Wires cross a robot joint along its axis, through a hollow motor shaft that spins at 3,600 rpm. Something has to shield them, and it must also bring the output's angle to an encoder at the far end.

Heights from the output face:
- output flange: Ø13 H7 bore from −2 to its floor at 6
- gear boss: bore Ø16, from 6 to 10, to be centred here
- lip seal in the spinning cam: for Ø15, from 21.5 to 24.5, keeping grease in
- motor shaft: bore Ø16, from 24.5 to 86
- shim, then encoder ring: bore Ø14 H6, from 86.5 to 89.5
- ball bearing 12 × 18 × 4: from 90 to 94

The plugs on the wires need a 9 mm way. The output turns less than one turn and this part carries no drive torque. Yearly need: 3,000.

The seal decides the material: its lip runs at π × 0.015 × 60 = 2.8 m/s on a part that hardly turns, so it always rubs the same band. I use 42CrMo4, turned, hardened under the seal and ground.

The bore is 10 mm, which passes the plugs. Outside, the tube is Ø15 and clears the spinning shaft by 0.5 mm all round.

The foot is ground to Ø13.035, an interference that holds it in the flange without screws, and a shoulder at 6 mm sets its height. Above that a Ø15.98 land, 3 mm long, centres the gear boss.

At the far end the diameters step down, so everything slides on from there. Ø13.98 takes the encoder ring with 0.02 mm of play for bonding, and Ø12.005 takes the ball bearing. The wall under the bearing is 1 mm, enough where only the encoder and the tube itself have to be carried.

The part in build123d (millimetres):

```python
"""Large centre tube."""

import math
from dataclasses import dataclass
from build123d import *

LEAD = 0.4  # lead-in chamfer
SLIDE = 0.02
RETAIN = 0.02
PRESS = 0.035
K5 = 0.005
NECK_STEP = 0.2
LEDGE_T = 5
LEDGE_SKIN = 1
LINK_SCREW = 5
QUARTERS = range(45, 360, 90)
CAP_SCREW_IN = 4
FLANGE_T = 4
FLANGE_PILOT_H = 1.5
FLANGE_GAP = 0.3
TUBE_FOOT = -2
BRIM_TOP = 7
CUP_LONG = 21.5
BOSS_BORE = 16
BOSS_T = 4
RUN_GAP = 0.5
SEAM_GROOVE_DEEP = 1.5
SLEEVE_STEP = 0.1
SLEEVE_T = 0.9
CAM_IN = 0.5
CAM_BITE = 3
SEAL_W = 4
BEARING_W = 4
TUBE_SEAL_W = 3
PLATE_RIM = 4.5
PLATE_WEB = 6
CARRIER_FLANGE = 12.5
CARRIER_BACK = 5.5
WINDING = 3.5
TRACK_STEP = 5.5
READER = 5
READER_H = 5
READ_GAP = 0.5
HOOD_PILOT = 1.5
HOOD_WEB = 2
HOOD_BOSS = 1.5
BOARD_T = 1.6


@dataclass(eq=False)
class Size:
    """One joint size. Heights run along the axis from the output face toward the cap; the neck points along +x."""

    name: str
    d: float  # housing
    length: float
    neck_z: float
    neck_x: float
    pilot: float
    link_circle: float
    screws: int
    circle: float
    ledge_turn: float
    carrier_turn: float
    stack_dowel_angle: float
    ratio: int
    seam_groove: float
    main_bearing: tuple  # from and to
    race: float
    gear_top: float
    cup: float
    spline_d: float
    spline_t: float
    spline_circle: float
    spline_screws: int
    spline_o_ring: float
    tube: float
    nose: float
    seal_d: float
    cam_bore: float  # the reducer's maker allows 23 in size 20 and 17 in size 14
    cam_h: float
    front: tuple  # bearings: name, bore, outside
    rear: tuple
    top: tuple
    hub: float
    stator_d: float
    stator_long: float
    rotor_d: float
    carrier_d: float
    carrier_pilot: float
    brake_d: float
    brake_h: float
    brake_circle: float
    board_circle: float

    def __post_init__(s):
        s.r = s.d / 2
        s.neck_r = s.r - NECK_STEP
        s.bore, s.ledge_bore = s.d - 6, s.carrier_d + 1
        s.rim, s.sleeve_bore = s.bore - 2 * FLANGE_GAP, s.bore + 2 * SLEEVE_STEP
        s.groove_d, s.sleeve_d, s.sleeve_z = s.rim - 2 * SEAM_GROOVE_DEEP, s.sleeve_bore + 2 * SLEEVE_T, s.seam_groove - 0.5
        step = 360 / s.screws
        s.output_angles = [k * step for k in range(s.screws)]
        s.spline_angles = [k * 360 / s.spline_screws for k in range(s.spline_screws)]
        s.ledge_angles, s.carrier_angles = [s.ledge_turn + a for a in s.output_angles], [s.carrier_turn + a for a in range(0, 360, 90)]
        s.dowel_angle = step / 2
        s.seat_d = s.link_circle + 2 * LINK_SCREW
        s.cap_circle = s.d - 2 * CAP_SCREW_IN
        s.tube_bore, s.tube_seat, s.ring_seat, s.shaft_bore = s.top[1] - 2, s.tube - 2, s.tube - 1, s.tube + 1
        s.cam_circle, s.hub_flats, s.shaft_tip = (s.nose + s.cam_bore) / 2, s.hub - 1, s.shaft_bore + 2
        s.cam_top = s.gear_top - CAM_IN
        s.cam_z, s.cam_screw = s.cam_top - s.cam_h, s.cam_h + CAM_BITE
        s.shaft_foot = s.cam_z + TUBE_SEAL_W
        s.lead_r, s.coil_room = s.brake_d / 2 + 2, s.board_circle - 3
        s.hood_bore, s.hood_circle, s.hood_boss = s.brake_d + 2, s.carrier_d - 6, s.top[2] + 2 * HOOD_BOSS
        s.board_d, s.board_bore = s.carrier_d - 1, s.top[1] + 1
        s.output_track = (s.hood_boss + READER) / 2 + 1
        s.motor_track = s.output_track + TRACK_STEP
        s.spline_z, s.plate_top, s.front_z = s.gear_top - s.spline_t, s.gear_top + PLATE_RIM, s.gear_top + SEAL_W + 1
        s.ledge = s.plate_top + CARRIER_FLANGE
        s.ledge_top = s.ledge + LEDGE_T + LEDGE_SKIN
        s.stator_z = s.gear_top + PLATE_WEB + 1
        s.stack = (s.stator_z + WINDING, s.stator_z + s.stator_long - WINDING)
        s.rear_z = s.stator_z + s.stator_long + 1
        s.back = s.rear_z + CARRIER_BACK
        s.hood_z, s.hub_z, s.brake_top = s.back - HOOD_PILOT, s.back + 0.5, s.back + s.brake_h
        s.tip_z, s.shaft_end = s.brake_top - 1.5, s.brake_top + 2.5
        s.tube_step, s.track_top = s.brake_top + 3, s.brake_top + 6
        s.top_z = s.track_top + RUN_GAP
        s.web_top, s.tube_end = s.top_z + HOOD_WEB, s.top_z + BEARING_W
        s.board_z = s.track_top + READ_GAP + READER_H
        s.board_top = s.board_z + BOARD_T
        s.bracket_x = s.board_circle / 2 * math.cos(math.radians(QUARTERS[0]))
        s.neck = Location(Plane((s.neck_x, 0, s.neck_z), x_dir=(0, 0, 1), z_dir=(1, 0, 0)))


LARGE = Size("Large", d=90, length=112.5, neck_z=60, neck_x=54, pilot=44, link_circle=58, screws=12, circle=76, ledge_turn=0, carrier_turn=45, stack_dowel_angle=165,
             ratio=120, seam_groove=11, main_bearing=(13, 21), race=66, gear_top=35, cup=50, spline_d=70, spline_t=7.5, spline_circle=62, spline_screws=16, spline_o_ring=54,
             tube=15, nose=30, seal_d=37, cam_bore=21, cam_h=13, front=("6705", 25, 32), rear=("6704", 20, 27), top=("6701", 12, 18), hub=19.5,
             stator_d=64, stator_long=22, rotor_d=38, carrier_d=69, carrier_pilot=70, brake_d=50, brake_h=13, brake_circle=43, board_circle=62)
SMALL = Size("Small", d=80, length=99.5, neck_z=54, neck_x=48, pilot=38, link_circle=50, screws=8, circle=64, ledge_turn=32.5, carrier_turn=16, stack_dowel_angle=151,
             ratio=100, seam_groove=1.2, main_bearing=(BRIM_TOP, 18), race=53, gear_top=27.5, cup=35, spline_d=50, spline_t=6, spline_circle=44, spline_screws=8, spline_o_ring=37,
             tube=12, nose=25, seal_d=32, cam_bore=16, cam_h=9, front=("6704", 20, 27), rear=("6703", 17, 23), top=("6700", 10, 15), hub=16.5,
             stator_d=50, stator_long=16, rotor_d=30, carrier_d=57, carrier_pilot=55, brake_d=40, brake_h=11, brake_circle=33, board_circle=50)
BOSS_Z = LARGE.spline_z - CUP_LONG
TUBE_SHOULDER = {LARGE: BOSS_Z, SMALL: FLANGE_T + FLANGE_PILOT_H}
HERE = Location()


def chamfered(profile):
    """Corners (diameter, z) or (diameter, z, chamfer) as plain (radius, z) points."""
    corners, points = [Vector(p[0] / 2, p[1]) for p in profile], []
    for k, (p, c) in enumerate(zip(profile, corners)):
        beside = corners[k - 1], corners[(k + 1) % len(corners)]
        points += [c + (n - c).normalized() * p[2] for n in beside] if len(p) > 2 else [c]
    return [(p.X, p.Y) for p in points]


def turned(profile, mode=Mode.ADD, on=HERE):
    """Revolves a closed profile about z."""
    with BuildSketch(Plane(on * Plane.XZ.location)) as section:
        Polygon(*chamfered(profile), align=None)
    revolve(section.sketch, on.z_axis, mode=mode)


def tube_seats(s):
    """Its ground diameters from the foot up, each with its from and to: in the flange, the cup's pilot, under the seal, encoder ring, bearing."""
    step = TUBE_SHOULDER[s]
    pilot = [(BOSS_BORE - SLIDE, step, step + BOSS_T - 1)] if s is LARGE else []
    return [(s.tube_seat + PRESS, TUBE_FOOT + 0.5, step), *pilot, (s.tube, pilot[0][2] if pilot else step, s.tube_step),
            (s.ring_seat - RETAIN, s.tube_step, s.top_z), (s.top[1] + K5, s.top_z, s.tube_end)]


def tube_profile(s, grinding=0):
    """Pressed into the flange at its foot, hardened under the seal, and carried by a ball bearing right above the encoder ring."""
    (seat, foot, step), *rest = tube_seats(s)
    return [(s.tube_bore, foot), (seat + grinding, foot, 0.3 + grinding / 2), (seat + grinding, step),
            *(corner for d, z0, z1 in rest for corner in ((d + grinding, z0), (d + grinding, z1, 0.25))), (s.tube_bore, s.tube_end, LEAD)]


L = LARGE
s = L

with BuildPart() as part:
    turned(tube_profile(s))

result = part.part
```
